Plug body for a controller port. Datum: mating face y = 0, cable toward +y, z = 0 midway between the plug's two contact cards.
- Ports stand 11 mm apart, side by side.
- The port's block needs 9.1 × 8.2 mm clear, 7 mm deep.
- A lip on the port, underside at z = 7.35, is there to lock behind. Its front edge comes to y = 5.5, and it needs 1 mm of room behind that.
- The plug must hold against a 50 N pull on the cable and release with one thumb at 20 N or less. Snagged wires must not break the lock.
- Upside down, it must meet the host's board before seating.
- Cards: 7.65 × 1.0 mm at z = ±2, inserted from behind, with lugs 8.5 mm wide whose front edges come to y = 8.
- Plastic is then moulded in behind the cards, round the wires, and passes the pull on to this part.
- V-0, 0 to 55 °C, 100,000 a year. Moulds have plain side slides only.

I mould body and latch as one piece in PA6-GF30 V0, which is stiff and should still bend at the latch without cracking. The body is 10.8 mm wide with walls of about 0.8 to 1 mm.

The latch is rooted at the front of the roof and runs back, so a pull lifts its catch into the lip. Three bars, 0.85 mm thick, carry a catch 0.45 mm high that stands 0.35 mm behind the lip. Under the pad's end there is 1.6 mm to the roof, which stops the thumb. I expect release at about 5 N; hold and release both need testing. The root is rounded and the roof thickens 0.5 mm beneath it.

Hooked posts start 1.3 mm behind the catch, leaving the lip its room, and overhang the pad by 0.4 mm a side against snags. The latch's front stands 1.2 mm ahead of the face as the key.

A 1 mm middle wall has slots for the cards. Two side windows, 1.8 × 3.2 mm, let the moulded plastic lock in.

The part in FreeCAD (millimetres):

```python
"""Host housing."""

import FreeCAD as App
import Part
from FreeCAD import Vector
from math import cos, radians, sin, tan

DRAFT = 0.5
HOST_W, HOST_H, HOST_L, HOST_R = 10.8, 10, 18.6, 0.6
MOUTH_W, MOUTH_H, MOUTH_L = 9.2, 8.3, 7
POCKET_W, POCKET_H, POCKET_Y = 8.7, 7.9, 8
WINDOW_Y = 16.9
WINDOW_L = 1.8
WINDOW_H = 3.2
ROOF = HOST_H / 2
NOSE_Y, NOSE_Z, NOSE_R = -1.2, 4.3, 1.8  # the latch is the key: upside down, its nose meets the host's board
ARM_W, ARM_T, ARM_ROOT, ARM_TOP, ARM_END = 8, 0.85, 0.2, 7.25, 12.8  # 6 N press the pad to the roof: the catch sinks 0.45, the bars stretch 1%
ARM_R, FOOT_R, SILL_H = 0.5, 0.4, 0.5  # the latch's root is rounded and the roof thickens under it, for a pull of 50 N
SLIT_X, SLIT_W, SLIT_Z, SLIT_END = 1.7, 0.5, 5.7, 5
CATCH_W, CATCH_Y, CATCH_H, CATCH_LAND, CATCH_RAMP = 2.6, 5.5, 0.45, 0.3, 1.7  # stands 0.35 behind the port's lip, which has 1.3 before the guards
PAD_W, PAD_Y, RIDGE_W, RIDGE_L, RIDGE_H = 6.6, 6.8, 5, 1.6, 0.2
GUARD_W, GUARD_L, GUARD_TOP, HOOK_W, HOOK_T = 1.2, 1.8, 8.6, 2.4, 0.85
GUSSET_W, GUSSET_TOP = 0.8, 6
CARD_W = 7.65
CARD_T = 1
CARD_GAP = 4
CARD_PLAY = 0.1


def rounded_rect(width, height, radius, y, z=0):
    corners = []
    for side, up, start in ((1, 1, 0), (-1, 1, 90), (-1, -1, 180), (1, -1, 270)):
        x_mid, z_mid = side * (width / 2 - radius), z + up * (height / 2 - radius)
        corners.append([
            Vector(x_mid + radius * cos(radians(a)), y, z_mid + radius * sin(radians(a)))
            for a in (start, start + 45, start + 90)
        ])
    edges = []
    for i, corner in enumerate(corners):
        edges.append(Part.LineSegment(corners[i - 1][2], corner[0]).toShape())
        edges.append(Part.Arc(*corner).toShape())
    return Part.Wire(edges)


def drafted_pocket(width, height, radius, y, mouth_y):
    """A rounded pocket that widens from its floor at y to its mouth."""
    spread = abs(mouth_y - y) * tan(radians(DRAFT))
    floor = rounded_rect(width, height, radius, y)
    mouth = rounded_rect(width + 2 * spread, height + 2 * spread, radius + spread, mouth_y)
    return Part.makeLoft([floor, mouth], True, True)


def prism(points, direction):
    return Part.Face(Part.makePolygon(points + points[:1])).extrude(direction)


def side_prism(points, width):
    """A (y, z) profile, extruded across the middle of the part."""
    return prism([Vector(-width / 2, y, z) for y, z in points], Vector(width, 0, 0))


def mirrored(shape):
    return shape.mirror(Vector(0, 0, 0), Vector(1, 0, 0))


def fillet_at(shape, point, radius):
    """Round the edge whose middle is nearest to the point."""
    edge = min(shape.Edges, key=lambda e: e.CenterOfMass.distanceToPoint(point))
    return shape.makeFillet(radius, [edge])


def arm_under(y):
    return ARM_TOP - ARM_T + (y - ARM_ROOT) * tan(radians(DRAFT))


def roof_top(y):
    return ROOF + SILL_H * (1 - y / PAD_Y) - y * tan(radians(DRAFT))


def make_latch():
    foot, bend, toe = (ARM_ROOT, roof_top(ARM_ROOT)), (ARM_ROOT, arm_under(ARM_ROOT)), ARM_ROOT + 2 * FOOT_R
    latch = side_prism([
        (NOSE_Y, NOSE_Z), (toe, NOSE_Z), (toe, roof_top(toe)), foot, bend, (ARM_END, arm_under(ARM_END)),
        (ARM_END, ARM_TOP), (NOSE_Y, ARM_TOP),
    ], ARM_W)
    for corner, radius in (((NOSE_Y, ARM_TOP), NOSE_R), (bend, ARM_R), (foot, FOOT_R)):
        latch = fillet_at(latch, Vector(0, *corner), radius)
    nose_arcs = [e for e in latch.Edges if isinstance(e.Curve, Part.Circle) and abs(e.Curve.Radius - NOSE_R) < 1e-4]
    latch = latch.makeFillet(HOST_R, nose_arcs)

    left, right = SLIT_X - SLIT_W / 2, SLIT_X + SLIT_W / 2
    front, turn = NOSE_Y - 1, SLIT_END - SLIT_W / 2
    a, b = Vector(right, front, SLIT_Z), Vector(right, turn, SLIT_Z)
    c, d = Vector(left, turn, SLIT_Z), Vector(left, front, SLIT_Z)
    slit = Part.Face(Part.Wire([
        Part.LineSegment(a, b).toShape(),
        Part.Arc(b, Vector(SLIT_X, SLIT_END, SLIT_Z), c).toShape(),
        Part.LineSegment(c, d).toShape(),
        Part.LineSegment(d, a).toShape(),
    ])).extrude(Vector(0, 0, ARM_TOP))
    flank = prism([
        Vector(x, y, SLIT_Z)
        for x, y in ((ARM_W / 2, SLIT_END - 1), (ARM_W / 2, ARM_END), (PAD_W / 2 - 0.1, ARM_END), (PAD_W / 2, PAD_Y))
    ], Vector(0, 0, ARM_TOP))
    for tool in (slit, flank):
        latch = latch.cut(tool).cut(mirrored(tool))
    return latch


def make_host_housing():
    sections = []
    for y, rise in ((0, SILL_H), (PAD_Y, 0), (HOST_L, 0)):
        lean = 2 * y * tan(radians(DRAFT))
        sections.append(rounded_rect(HOST_W - lean, HOST_H - lean + rise, HOST_R, y, rise / 2))
    housing = Part.makeLoft(sections, True, True)

    # Latch: three bars rise from the front of the roof and run back into the thumb pad
    housing = housing.fuse(make_latch())
    for width, end, land, ramp, height in ((CATCH_W, CATCH_Y, CATCH_LAND, CATCH_RAMP, CATCH_H), (RIDGE_W, ARM_END, RIDGE_L, RIDGE_H, RIDGE_H)):
        housing = housing.fuse(side_prism([
            (end - land - ramp, ARM_TOP), (end, ARM_TOP), (end, ARM_TOP + height), (end - land, ARM_TOP + height),
        ], width))

    # Guard posts: their hooks keep the pad from being lifted
    out, foot = HOST_W / 2 - 0.1, ROOF - HOST_R - 0.2
    guard = prism([
        Vector(x, PAD_Y, z)
        for x, z in (
            (out - GUARD_W - GUSSET_W, foot), (out, foot), (out, GUARD_TOP), (out - HOOK_W, GUARD_TOP), (out - HOOK_W, GUARD_TOP - HOOK_T),
            (out - GUARD_W, GUARD_TOP - HOOK_T), (out - GUARD_W, GUSSET_TOP),
        )
    ], Vector(0, GUARD_L, 0))
    guard = fillet_at(guard, Vector(out, PAD_Y + GUARD_L / 2, GUARD_TOP), HOST_R)
    housing = housing.fuse(guard).fuse(mirrored(guard))

    # Mouth, rear pocket, card slots and windows
    mouth = drafted_pocket(MOUTH_W - 0.1, MOUTH_H - 0.1, 0.2, MOUTH_L, 0)
    housing = housing.cut(mouth).cut(host_pocket())
    slot_w, slot_h = CARD_W + 2 * CARD_PLAY, CARD_T + 2 * CARD_PLAY
    for z in (-CARD_GAP / 2, CARD_GAP / 2):
        housing = housing.cut(Part.makeBox(slot_w, POCKET_Y - MOUTH_L, slot_h, Vector(-slot_w / 2, MOUTH_L, z - slot_h / 2)))
    windows = Part.makeBox(HOST_W, WINDOW_L, WINDOW_H, Vector(-HOST_W / 2, WINDOW_Y - WINDOW_L / 2, -WINDOW_H / 2))
    return housing.cut(windows).removeSplitter()


def host_pocket():
    return drafted_pocket(POCKET_W, POCKET_H, 0.2, POCKET_Y, HOST_L)


result = make_host_housing()
Part.show(result)
```
